Background: this closes the gearbox of a steering servo, carries it in the car, and must let people see the gears from both sides and from the +x end. A closed version must come from the same tool.

Datum: the rim on the deck, z = 0, centre of a 40 x 20 mm plan.

- Mounting: undersides at z = 2.9; 4.6 mm open-ended holes on 48.5 x 9.8 mm.
- Upper output bearing, 10 x 2.5 mm, at x = -9.7, z = 10.8 to 13.3: 150 N. A 6 mm shaft passes out.
- Bushes of 4.2 mm from z = 10.5: at x = 1.55, 1.6 long, 180 N; at x = 10.7, 1.1 long, 90 N.
- Gears: 16.8 mm across at the output up to z = 7.6; 15.2 mm at x = 1.55 up to 10.4; 15.4 mm at x = 10.7 up to 2.9.
- Deck dowels of 1.5 mm at (-15.2, 8.5) and (15.2, -8.5), 2.5 mm high.
- Screws: four of 2 mm, thread-forming, up through the deck at (±17.5, ±7.5) to z = 7.7; two M2 x 16 cap screws, heads 3.8 mm across, down through cover and deck into the case at (-3.55, ±8).
- Quantity: 20,000 a year.

The closed version settles the method: mould the cover whole in glass-filled nylon, then mill the windows. The bearing and bush seats need milling in any case, in one set-up with the dowel hole and slot, so the gear axes line up with the deck. The slot gives the second dowel 0.1 mm each way and fixes only the turn.

Five windows run down to z = 5.5 at the sides and 5.3 at the end, about level with the tops of the tabs. Each tab is 2.5 mm thick with a rib 1.9 mm wide; the end window takes 0.1 mm off its tab and most of that rib.

Between the side windows a roof strip 6 mm wide carries both bushes. Two round bites narrow it to 3.6 mm, and beside the bearing only 0.5 mm of wall remains, and 0.2 mm at the mouth of its lead-in. These are the places to test under the bearing and bush loads.

Screws through the deck cut their own threads in four corner pilot holes of 1.6 mm. Two more screws go down through thickened walls beside the output.

The model, in build123d:

```python
"""Top cover."""

import functools
import math
from collections import namedtuple
from build123d import *

length, width, corner_r = 40, 20, 1.5
wall_draft, core_draft = 1, 0.6
case_screws = [(x, y) for x in (-17.5, 17.5) for y in (-7.5, 7.5)]
top_screw_x, top_screw_y = -3.55, 8
top_screws = [(top_screw_x, -top_screw_y), (top_screw_x, top_screw_y)]
screw_hole = 2.3
screw_pilot = 1.6
dowels, dowel_d, dowel_len, dowel_depth, dowel_room = [(-15.2, 8.5), (15.2, -8.5)], 1.5, 4, 1.5, 0.5  # they set the cover on the deck
dowel_float = 0.1  # each way: the cover takes the second dowel in a slot that points at the first, so that it sets only the turn
dowel_angle = math.degrees(math.atan2(dowels[1][1] - dowels[0][1], dowels[1][0] - dowels[0][0]))
Teeth = namedtuple("Teeth", "module count shift pressure_angle thinning")
pinion2_teeth, wheel3_teeth = Teeth(0.3, 12, 0.1, 25, 0.03), Teeth(0.3, 49, -0.1, 25, 0.01)
pinion3_teeth, output_teeth = Teeth(0.3, 21, 0, 20, 0.015), Teeth(0.3, 54, 0, 20, 0.025)
output_x = -9.7
middle_x = output_x + output_teeth.module * (output_teeth.count + pinion3_teeth.count) / 2
rear_x = middle_x + wheel3_teeth.module * (wheel3_teeth.count + pinion2_teeth.count) / 2
snug_play = 0.005
bush_d = 4.2
middle_bush_len = 1.6
rear_bush_len = 1.1
bush_z = 10.5
output_z = 3.1
collar_h = 7.7
bearing_od = 10
bearing_w = 2.5
seat_play = 0.005
pocket_d = bearing_od + seat_play
relief_d, relief_h = 8.4, 0.3  # clears the bearing's inner ring
tab_z, tab_t, tab_span, tab_tip_w, tab_r = 2.9, 2.5, 54, 19.5, 1.2
mount_x, mount_y, mount_d, mount_slot = 48.5, 9.8, 4.6, 3.1  # standard servo mounting pattern
rib_w, rib_h, tab_blend, tab_edge = 1.9, 1.9, 0.4, 0.2
seam_x, seam_step = 18, 0.1  # under each tab the wall is set back
shoulder_h, shoulder_r = 10.2, 0.9
plateau_h, plateau_w, plateau_end, plateau_bow_r, plateau_r = 12.5, 17.8, 18.3, 40, 2
platform_h, platform_d, nose_d = 12.9, 19.2, 4.4
boss_steps = [(13.2, 13.9), (11.2, 14.9)]  # diameter, height
label_x, label_len, label_w, label_r, label_depth = 4.7, 11.1, 16, 1.5, 0.3
gate_x, gate_d, gate_mark_d, gate_mark_depth = 9.3, 0.8, 2.1, 0.1
head_seat, head_room, head_pad, shaft_hole = 11, 4.1, 3.75, 6.3
output_room_d, gear_room_w, low_ceiling = 17.6, 16.6, 8.8
upper_room_w, upper_room_end, ceiling, rear_ceiling = 16, 16.7, 10.8, 11.2
bush_boss_d, bush_boss_z, wheel3_room_d = 5.8, 10.65, 16.15
seat_stock = 0.15  # a side, on the seats of cover and deck that are milled after moulding
pillar_len, pillar_y = 4.4, 7.4  # the wall is thickened under each cap screw
end_play, pilot_from, pilot_to = 0.2, 3, 8.7
pocket_top = output_z + collar_h + bearing_w + end_play
dowel_hole, dowel_floor = dowel_d + snug_play, dowel_len - dowel_depth + dowel_room
cover_seats = [(output_x, 0, pocket_d, pocket_top), (middle_x, 0, bush_d, bush_z + middle_bush_len), (rear_x, 0, bush_d, bush_z + rear_bush_len),
               (*dowels[0], dowel_hole, dowel_floor)]  # x, y, diameter and floor
window_r, sill_z = 3, 5.5
output_window = (-14.7, -6.3, 5.5)  # from x, to x, inner edge
gear_window = (-1.25, 15.6, 3)
scallop = (7.2, 4.8)  # centre of the bite out of each gear window
end_window, end_sill_z = (18.3, 20.8), 5.3  # centres of its two ends
UP = (Align.CENTER, Align.CENTER, Align.MIN)


def gear_room(inset=0):
    """Plan of the room round the gears."""
    with BuildSketch() as room:
        SlotCenterPoint(((output_x + rear_x) / 2, 0), (rear_x, 0), gear_room_w - 2 * inset)
        with Locations((top_screw_x, -width / 2), (top_screw_x, width / 2)):
            Rectangle(pillar_len + 2 * inset, width - 2 * (pillar_y - inset), mode=Mode.SUBTRACT)
        with Locations((output_x, 0)):
            Circle(output_room_d / 2 - inset)
        with Locations((middle_x, 0)):
            Circle(wheel3_room_d / 2 - inset)
    return room.sketch


def top_edges(part):
    return part.faces().filter_by(Plane.XY).sort_by(Axis.Z)[-1].outer_wire().edges()


def above(z):
    return Plane.XY.offset(z)


@functools.cache
def cover_moulding():
    """The top cover as it leaves the mould, before its seats and windows are milled."""
    with BuildPart() as cover:
        # Mounting tabs with their open holes
        with BuildSketch(above(tab_z)) as tab:
            root = length / 2 - corner_r
            Polygon((root, -width / 2), (tab_span / 2, -tab_tip_w / 2), (tab_span / 2, tab_tip_w / 2), (root, width / 2), align=None)
            fillet(tab.vertices().group_by(Axis.X)[-1], tab_r)
            with Locations((mount_x / 2, -mount_y / 2), (mount_x / 2, mount_y / 2)):
                Circle(mount_d / 2, mode=Mode.SUBTRACT)
                Rectangle(mount_d, mount_slot, align=(Align.MIN, Align.CENTER), mode=Mode.SUBTRACT)
            fillet([v for v in tab.vertices().group_by(Axis.X)[-1] if abs(v.Y) < (mount_y + mount_slot) / 2 + 0.1], 0.4)
        extrude(amount=tab_t)
        draft(cover.faces().filter_by(Plane.XY, reverse=True), above(tab_z), wall_draft)
        fillet(top_edges(cover), tab_edge)
        mirror(about=Plane.YZ)
        # Body, drafted both ways from the underside of the tabs
        with BuildSketch(above(tab_z)):
            RectangleRounded(length, width, corner_r)
        extrude(amount=shoulder_h - tab_z, taper=wall_draft)
        fillet(top_edges(cover), shoulder_r)
        with BuildSketch(above(tab_z)):
            RectangleRounded(length - 2 * seam_step, width - 2 * seam_step, corner_r)
        extrude(amount=-tab_z, taper=wall_draft)
        with BuildSketch(above(tab_z)):
            Rectangle(2 * seam_x, width)
        extrude(amount=-tab_z, taper=wall_draft)
        # Ribs of the tabs
        with BuildSketch(Plane.XZ):
            tab_top = tab_z + tab_t
            Polygon((root, tab_top), (tab_span / 2 - 0.1, tab_top), (tab_span / 2 - 0.1, tab_top + 0.15), (length / 2 - 0.5, tab_top + rib_h), (root, tab_top + rib_h), align=None)
            mirror(about=Plane.YZ)
        extrude(amount=rib_w / 2, both=True)
        # Blend where the tabs meet the end walls
        with BuildSketch(Plane.XZ):
            wall_x = length / 2 - (tab_t + tab_blend) * math.tan(math.radians(wall_draft))
            with Locations((wall_x, tab_top)):
                Rectangle(2 * tab_blend, 2 * tab_blend)
            with Locations((wall_x + tab_blend, tab_top + tab_blend)):
                Circle(tab_blend, mode=Mode.SUBTRACT)
            mirror(about=Plane.YZ)
        extrude(amount=width / 2 - corner_r, both=True)
        # Label plateau with its bowed end
        with BuildSketch(above(shoulder_h)) as plateau:
            with Locations((output_x, 0)):
                Rectangle(length, plateau_w, align=(Align.MIN, Align.CENTER))
            with Locations((plateau_end - plateau_bow_r, 0)):
                Circle(plateau_bow_r, mode=Mode.INTERSECT)
            fillet([v for v in plateau.vertices() if v.X > 0 and abs(v.Y) > 1], plateau_r)
        extrude(amount=plateau_h - shoulder_h, taper=2 * wall_draft)
        fillet(top_edges(cover), 0.4)
        # Round platform, the nose over the middle pin, and the stepped boss
        with BuildSketch(above(shoulder_h - shoulder_r)):
            with Locations((output_x, 0)):
                Circle(platform_d / 2)
            SlotCenterPoint(((output_x + middle_x) / 2, 0), (middle_x, 0), nose_d)
        extrude(amount=platform_h - shoulder_h + shoulder_r, taper=wall_draft)
        for diameter, height in boss_steps:
            with BuildSketch(above(platform_h)):
                with Locations((output_x, 0)):
                    Circle(diameter / 2)
            extrude(amount=height - platform_h, taper=2 * wall_draft)
            fillet(top_edges(cover), 0.3)
        # Pads under the heads of the two cap screws
        with Locations([(x, y, shoulder_h - shoulder_r) for x, y in top_screws]):
            Cylinder(head_pad / 2, head_seat - shoulder_h + shoulder_r, align=UP)
        # Label recess, and the ring that is sunk round the gate
        with BuildSketch(above(plateau_h)):
            with Locations((label_x + label_len / 2, 0)):
                RectangleRounded(label_len, label_w, label_r)
        extrude(amount=-label_depth, taper=5 * wall_draft, mode=Mode.SUBTRACT)
        with BuildSketch(above(plateau_h - label_depth)):
            with Locations((gate_x, 0)):
                Circle(gate_mark_d / 2)
                Circle(gate_d / 2, mode=Mode.SUBTRACT)
        extrude(amount=-gate_mark_depth, mode=Mode.SUBTRACT)
        # Room for the gears, in three levels
        extrude(gear_room(), amount=low_ceiling, taper=core_draft, mode=Mode.SUBTRACT)
        with BuildPart(mode=Mode.SUBTRACT) as upper_room:
            with BuildSketch(above(low_ceiling)):
                with Locations((output_x, 0)):
                    Circle(upper_room_w / 2)
                with Locations(((middle_x + upper_room_end - upper_room_w / 2) / 2, 0)):
                    SlotOverall(upper_room_end - middle_x + upper_room_w / 2, upper_room_w)
            extrude(amount=ceiling - low_ceiling)
            draft(upper_room.faces().filter_by(Plane.XY, reverse=True), above(low_ceiling), wall_draft)
        with BuildSketch(above(ceiling)):
            with Locations((rear_x, 0)):
                Circle(upper_room_end - rear_x - 0.5)
                Rectangle(width, width, align=(Align.MAX, Align.CENTER), mode=Mode.SUBTRACT)
        extrude(amount=rear_ceiling - ceiling, mode=Mode.SUBTRACT)
        # Bosses of the two bushes; the rear one stays solid, so that the gate above it feeds a full wall
        with Locations((middle_x, 0, bush_boss_z), (rear_x, 0, bush_boss_z)):
            Cone(bush_boss_d / 2 - 0.05, bush_boss_d / 2, rear_ceiling - bush_boss_z, align=UP)
        with Locations((middle_x, 0, bush_boss_z)):
            Cylinder(bush_d / 2 - seat_stock, bush_z + middle_bush_len - seat_stock - bush_boss_z, align=UP, mode=Mode.SUBTRACT)
        # Cored bearing pocket with its lead-in, and the shaft's hole
        with Locations((output_x, 0, ceiling)):
            Cylinder(pocket_d / 2 - seat_stock, pocket_top - seat_stock - ceiling, align=UP, mode=Mode.SUBTRACT)
            Cone(pocket_d / 2 + 0.3, pocket_d / 2 - seat_stock, 0.3 + seat_stock, align=UP, mode=Mode.SUBTRACT)
            Cylinder(relief_d / 2, pocket_top + relief_h - ceiling, align=UP, mode=Mode.SUBTRACT)
            Cylinder(shaft_hole / 2, boss_steps[-1][1] - ceiling, align=UP, mode=Mode.SUBTRACT)
        # Seats and holes of the two cap screws
        with Locations([(x, y, head_seat) for x, y in top_screws]):
            Cone(head_room / 2, head_room / 2 + 0.05, platform_h - head_seat + 0.1, align=UP, mode=Mode.SUBTRACT)
        with Locations(top_screws):
            Cone(screw_hole / 2 + 0.05, screw_hole / 2 - 0.05, head_seat, align=UP, mode=Mode.SUBTRACT)
        # Stepped pilot holes of the long screws
        with Locations(case_screws):
            Cone(screw_hole / 2, screw_hole / 2 - 0.05, pilot_from, align=UP, mode=Mode.SUBTRACT)
            Cylinder(screw_pilot / 2, pilot_to, align=UP, mode=Mode.SUBTRACT)
    return cover.part


with BuildPart() as cover:
    add(cover_moulding())
    with BuildSketch(above(sill_z)):
        for x0, x1, inner in (output_window, gear_window):
            with Locations(((x0 + x1) / 2, inner)):
                RectangleRounded(x1 - x0, width, window_r, align=(Align.CENTER, Align.MIN))
        with Locations(scallop):
            Circle(window_r)
        mirror(about=Plane.XZ)
    extrude(amount=width, mode=Mode.SUBTRACT)
    with BuildSketch(above(end_sill_z)):
        SlotCenterPoint((sum(end_window) / 2, 0), (end_window[1], 0), 2 * window_r)
    extrude(amount=width, mode=Mode.SUBTRACT)
    # Seats of the bearing, the bushes and the first dowel, and the slot of the second
    for x, y, diameter, floor in cover_seats:
        with Locations((x, y)):
            Cylinder(diameter / 2, floor, align=UP, mode=Mode.SUBTRACT)
    with BuildSketch():
        with Locations(dowels[1]):
            SlotCenterToCenter(2 * dowel_float, dowel_hole, rotation=dowel_angle)
    extrude(amount=dowel_floor, mode=Mode.SUBTRACT)

result = cover.part
```
